- Base shell of a bench tube rotator: carries the turning rack and its drive, covers the electrics, catches 32 mL of spill.
- Datum: bench z 0, mid-length x 0, mid-width y 0.
- Rack: lowered in from above; axis y 0, z 62; body x -43 to 120, sweeping 36 mm radius; 24 mm gearwheel at x -47 to -43, its 20.1 mm journal on to x -51; 9.6 mm journal at x 120 to 128.
- Drive bearing, fitted from inside: plug 24.7 mm wide, its foot at z 34.65, flange 33 mm wide.
- Pinion: 14.4 mm, y -4.6, z 45, x -47.2 to -44, standing in the drive window.
- Idler bearing: 5.6 x 16 mm, x 124.5 to 130.1, standing at z 46, catches hooking at z 43.4; a 12.4 mm wide nose reaches to x 122.6.
- Motor bracket: top face z 33.5, 3.2 mm holes at x -62.3, y ±21.
- Bottom plate: top face z 6, 3.5 mm holes at x -126.5, -56, 128.5, y ±39; 3.5 mm drain holes at x -46.5 and 128, y 0.
- Keypad: 54 mm round board under a larger drop-shaped film, 2.5 mm stack, centre x -79.5, z 42, facing the user.
- Power socket: y 0, z 37.1, face at x -134.3.
- Footprint within 320 x 110 mm; rack weight 2.6 N; ethanol wipes.
- 2,000 a year.

Both bearings must line up and no seam may lie under the tubes, so tower, trough and post are one injection moulding in ABS. Walls are 2.5 mm with 1 degree of draft, except at the post. There the side walls of the idler's pocket are 1.6 mm up to z 71.5; above that they are solid out to the flanks, 6.6 mm thick at first and 3.3 mm at z 77.5. Above z 62 the wall between pocket and end face is solid too, 5.5 mm thick at first and 3.9 mm at z 77.5. These lumps cool last and may sink, so a gate belongs near them.

The drive window is a notch open at the top, and the idler's pocket opens upward too, so both leave the mould along the pull. Only the keypad's recess and the socket's 11.5 mm hole need side cores.

The trough's floor curves at 230 mm radius across the width. That makes a basin about 4 mm deep and 90 mm wide over 166 mm, or 40 mL, enough for the 32 mL on a level bench.

The flanks lean 28 degrees, which turns the keypad up toward the user. Behind its recess the inner wall steps inward, so 2.3 mm of wall remains there. The step's large radius is 33.4 mm, which gives its upper edge 1.2 degrees of draft. At 33 mm that edge would lean 0.8 degree against the pull, an undercut of 0.06 mm.

Bosses of 6 mm take thread-forming screws; 1.5 mm ribs tie those for the bottom plate to the flanks. The idler's pocket has an 11 mm wide floor with an opening at each side for the catches, and a slot toward the trough that drains the floor. What runs down past the catches drops on the bottom plate and leaves by the drain hole at x 128.

The part in build123d (millimetres):

```python
"""Housing."""

from functools import cache
from math import acos, cos, degrees, radians, sin, tan
from build123d import *

LENGTH, WIDTH, HEIGHT, SKIRT_Z = 281, 96, 85, 4
WALL, DRAFT = 2.5, 1
FLANK, RIDGE_R, KNEE_R = 28, 12.5, 6
END_R, END_LEAN = 165, 5  # both ends bow outward and lean in
TOWER_X, POST_X = -45, 121.5
TROUGH_Z, TROUGH_R = 9.5, 230
STEP_X, STEP_Z = -51.5, 71
FIN_X, POST_Z = 130.2, 77.5
WINDOW_W, WINDOW_R, SILL_Z = 25, 8, 34.5
WELL_X, WELL_W, WELL_Z, SLOT_W = 124.4, 16.4, 46, 12.4  # pocket for the idler bearing
SOCKET_X, SOCKET_HOLE = -134.3, 11.5
BOSS_D, PILOT_D, RIB_T = 6, 2.3, 1.5  # for 2.9 thread-forming screws
PLATE_SCREWS = [(x, y) for x in (-126.5, -56, 128.5) for y in (-39, 39)]
AXIS_Z = 62
RACK_X = 38.5
BLOCK_L = 163
STATION_PITCH = 40
MODULE = 0.8
WHEEL_TEETH = 28
PINION_TEETH = 16
MESH_ANGLE = -15  # the pinion stands to one side, so that its teeth push the rack sideways and not up
WHEEL_FACE = 4
BEARING_T = 5
BEARING_GAP = 0.8
LEG_Y = 6.3
BRACKET_T = 1.21
BRACKET_DROP = 12.7
FLANGE_HOLE = 9.5
FLANGE_HOLES = 42
PAD_X, PAD_Z, PAD_R, TIP_X, TIP_R = -79.5, 42, 30.5, 44, 5.5
KEY_BOARD_R = 27
KEY_BOARD_T = 0.8
SPACER_T = 1.25
BOND_T, LUG_W, LUG_L = 0.15, 4, 1.5  # glue under the key board, and the lug that lines up board and spacer
OVERLAY_T = 0.27
TAIL_X = 4
PLATE_T = 2
BOARD_Z = 29
BOARD_T = 1.6
STAND, HANG = (Align.CENTER, Align.CENTER, Align.MIN), (Align.CENTER, Align.CENTER, Align.MAX)
SLOPE = tan(radians(DRAFT))
APEX_Z = HEIGHT - RIDGE_R + RIDGE_R / sin(radians(FLANK))
TROUGH_AXIS = Axis((0, 0, TROUGH_Z + TROUGH_R), (1, 0, 0))
CENTRES = MODULE * (WHEEL_TEETH + PINION_TEETH) / 2
MOTOR_Z = AXIS_Z - CENTRES * cos(radians(MESH_ANGLE))
WHEEL_X = RACK_X - BLOCK_L / 2
BEARING_X = WHEEL_X - WHEEL_FACE - BEARING_GAP - BEARING_T
BRACKET_SCREWS = [(BEARING_X - FLANGE_HOLE, side * FLANGE_HOLES / 2) for side in (-1, 1)]
BRACKET_Z = MOTOR_Z - BRACKET_DROP + BRACKET_T
PLATE_Z = SKIRT_Z + PLATE_T
SOCKET_Z = BOARD_Z + BOARD_T + 6.5
PAD_DEPTH = BOND_T + KEY_BOARD_T + SPACER_T + OVERLAY_T
PAD = Plane((PAD_X, (APEX_Z - PAD_Z) * tan(radians(FLANK)), PAD_Z), x_dir=(-1, 0, 0), z_dir=(0, cos(radians(FLANK)), sin(radians(FLANK))))


def gap(x0, x1, floor):
    """A drafted cut that opens upward, from x0 to x1 at its floor."""
    with BuildSketch() as cut:
        Polygon((x0, floor), (x1, floor), (x1 + HEIGHT * SLOPE, floor + HEIGHT), (x0 - HEIGHT * SLOPE, floor + HEIGHT), align=None)
    return cut.sketch


def window(inset=0):
    """Outline of the tower's window, seen along the rack."""
    with BuildSketch() as outline:
        add(gap(inset - WINDOW_W / 2, WINDOW_W / 2 - inset, SILL_Z + inset))
        fillet(outline.vertices().group_by(Axis.Y)[0], WINDOW_R - inset)
    return outline.sketch


def teardrop(grow=0):
    """Outline of the keypad."""
    tip = Vector(TIP_X, TIP_R - PAD_R)
    upper = Vector(0, 1).rotate(Axis.Z, -2 * degrees(acos(TIP_X / tip.length)))
    with BuildSketch() as outline:
        with BuildLine():
            big = ThreePointArc(upper * (PAD_R + grow), (-PAD_R - grow, 0), (0, -PAD_R - grow))
            small = ThreePointArc(tip + (0, -TIP_R - grow), tip + (TIP_R + grow, 0), tip + upper * (TIP_R + grow))
            Line(big @ 1, small @ 0)
            Line(small @ 1, big @ 0)
        make_face()
    return outline.sketch


def hull(inset):
    """The base before the trough is cut, its faces moved in by inset."""
    half, apex = WIDTH / 2 - inset, APEX_Z - inset / sin(radians(FLANK))
    knee_y = half - 0.1
    knee_z = apex - knee_y / tan(radians(FLANK))
    with BuildPart() as body:
        with BuildSketch(Plane.YZ) as section:
            Polygon((-half, SKIRT_Z), (half, SKIRT_Z), (knee_y, knee_z), (0, apex), (-knee_y, knee_z), align=None)
            fillet(section.vertices().group_by(Axis.Y)[2], RIDGE_R - inset)
            fillet(section.vertices().group_by(Axis.Y)[1], KNEE_R - inset)
        extrude(amount=LENGTH, both=True)
        for side in (-1, 1):
            with Locations(Pos(side * LENGTH / 2, 0, SKIRT_Z) * Rot(0, -side * END_LEAN, 90 + side * 90) * Pos(END_R, 0, 0)):
                Cylinder(END_R - inset, 4 * HEIGHT, mode=Mode.INTERSECT)
    return body.part


def trough(inset):
    with BuildPart() as cut:
        with BuildSketch(Plane.XZ) as side:
            add(gap(TOWER_X - inset, POST_X + inset, TROUGH_Z - inset))
            fillet(side.vertices().group_by(Axis.Y)[0], 2 + inset)
        revolve(side.sketch.rotate(TROUGH_AXIS, -15).faces(), TROUGH_AXIS, 30)
    return cut.part


@cache
def housing_skin():
    """The housing's outer form, solid."""
    with BuildPart() as skin:
        add(hull(0))
        for side, radius in ((-1, 3), (1, 2)):
            fillet(skin.edges().filter_by(lambda e: side * e.center().X > POST_X and e.center().Z > SKIRT_Z + 0.1), radius)
        add(trough(0), mode=Mode.SUBTRACT)
        hollow = skin.faces().filter_by(lambda f: TOWER_X - 2 < f.bounding_box().min.X and f.bounding_box().max.X < POST_X + 2)
        fillet(hollow.edges().filter_by(lambda e: sum(e in f.edges() for f in hollow) == 1), 1.5)
        # Steps at the top of the tower and of the post
        for x, z, radius in ((STEP_X, STEP_Z, 2.5), (FIN_X, POST_Z, 1)):
            with BuildSketch(Plane.XZ):
                add(gap(min(x, 0), max(x, 0), z))
            extrude(amount=WIDTH, both=True, mode=Mode.SUBTRACT)
            fillet(skin.edges().filter_by(lambda e: abs(e.center().X - x) < 0.3 and e.center().Z > z + 0.1), radius)
            fillet(skin.edges().filter_by(Plane.XY).filter_by(lambda e: abs(e.center().Z - z) < 0.01 and abs(e.center().X) < abs(x) - 1), 0.6)
        # Window for gearwheel and pinion
        with BuildSketch(Plane.YZ.offset(STEP_X)):
            add(window())
        extrude(amount=10, mode=Mode.SUBTRACT)
        # Pocket for the idler bearing, whose legs pass its floor; the slot lets the journal in, a finger in under the bearing, and spills out
        with BuildSketch(Plane.XY.offset(POST_Z)), Locations(((WELL_X + FIN_X) / 2, 0)):
            Rectangle(FIN_X - WELL_X, WELL_W)
        extrude(amount=WELL_Z - WALL - POST_Z, taper=DRAFT, mode=Mode.SUBTRACT)
        with Locations(((WELL_X + FIN_X) / 2, 0, WELL_Z)):
            Box(FIN_X - WELL_X, 2 * (LEG_Y - 0.8), WALL, align=HANG)
        with BuildSketch(Plane.YZ.offset(POST_X)):
            add(gap(-SLOT_W / 2, SLOT_W / 2, WELL_Z))
        extrude(amount=5, mode=Mode.SUBTRACT)
    return skin.part


@cache
def housing_room():
    """The room inside the housing, with its bosses and ribs left out of it"""
    with BuildPart() as room:
        add(hull(WALL))
        add(trough(WALL), mode=Mode.SUBTRACT)
        with BuildSketch(Plane.XZ):
            add(gap(STEP_X - WALL, 0, STEP_Z - WALL))
            add(gap(POST_X, LENGTH, POST_Z - 6))
        extrude(amount=WIDTH, both=True, mode=Mode.SUBTRACT)
        # The walls of the idler's pocket, cored from the end wall up to the axis
        with BuildPart(mode=Mode.SUBTRACT):
            with BuildSketch(Plane.YZ.offset(POST_X)):
                add(gap(-WELL_W / 2 - 1, WELL_W / 2 + 1, WELL_Z - WALL))
            extrude(amount=30)
            with BuildSketch(Plane.XZ):
                Polygon((FIN_X + 0.9, WELL_Z - WALL), (LENGTH, WELL_Z - WALL), (LENGTH, AXIS_Z), (FIN_X + 1.2, AXIS_Z), align=None)
            extrude(amount=WELL_W, both=True, mode=Mode.SUBTRACT)
        # The wall steps in behind the keypad, with a slant that leaves draft at the step's upper edge
        with Locations(PAD.offset(0.2 - WALL)):
            Cone(KEY_BOARD_R + 1.5, KEY_BOARD_R + 6.4, PAD_DEPTH, align=HANG, mode=Mode.SUBTRACT)
        # Bosses for the bottom plate, tied to the flanks, and ribs under the trough
        with BuildSketch(Plane.XY.offset(PLATE_Z + 24)):
            for x, y in PLATE_SCREWS:
                with Locations((x, y)):
                    Circle(BOSS_D / 2 + 0.2)
                with Locations((x, 1.15 * y)):
                    Rectangle(RIB_T + 0.2, 10)
        extrude(amount=-24, taper=0.5, mode=Mode.SUBTRACT)
        with BuildSketch(Plane.XY.offset(PLATE_Z + 8)), Locations((RACK_X, 0)), GridLocations(STATION_PITCH, 0, 3, 1):
            Rectangle(RIB_T, WIDTH)
        extrude(amount=-8, taper=0.5, mode=Mode.SUBTRACT)
        with Locations([(x, y, BRACKET_Z) for x, y in BRACKET_SCREWS]):
            Cone(BOSS_D / 2, BOSS_D / 2 + 0.25, 27, align=STAND, mode=Mode.SUBTRACT)
        for spots, foot, depth in ((PLATE_SCREWS, PLATE_Z, 12), (BRACKET_SCREWS[:1], BRACKET_Z, 19.5), (BRACKET_SCREWS[1:], BRACKET_Z, 16)):
            with Locations([(x, y, foot) for x, y in spots]):
                Cone(PILOT_D / 2 + 0.05, PILOT_D / 2 + 0.05 - depth * SLOPE / 1.9, depth, align=STAND)
    return room.part


def keypad_cut():
    """A shallow recess for the overlay, a flared one for the key board, and the window for its flat tail"""
    with BuildPart() as cut:
        with BuildSketch(PAD):
            add(teardrop(0.2))
        extrude(amount=OVERLAY_T / cos(radians(FLANK)), dir=(0, -1, 0))
        with Locations(PAD.offset(-OVERLAY_T)):
            Cone(KEY_BOARD_R + 0.2, KEY_BOARD_R + 1.5, PAD_DEPTH - OVERLAY_T, align=HANG)
            with Locations((0, KEY_BOARD_R + 0.4)):
                Box(LUG_W - 0.3, 2 * LUG_L, PAD_DEPTH, align=HANG, mode=Mode.SUBTRACT)
        with BuildSketch(PAD.offset(-PAD_DEPTH)), Locations((TAIL_X, 2)):
            RectangleRounded(16, 22, 2)
        extrude(amount=4, dir=(0, -1, 0))
    return cut.part


def socket_cut(reach=10):
    with BuildPart() as cut, Locations(Plane.YZ.offset(SOCKET_X + 1) * Pos(0, SOCKET_Z)):
        Cylinder(SOCKET_HOLE / 2, reach, align=HANG)
    return cut.part


with BuildPart() as housing:
    add(housing_skin())
    add([housing_room(), keypad_cut(), socket_cut()], mode=Mode.SUBTRACT)

result = housing.part
```
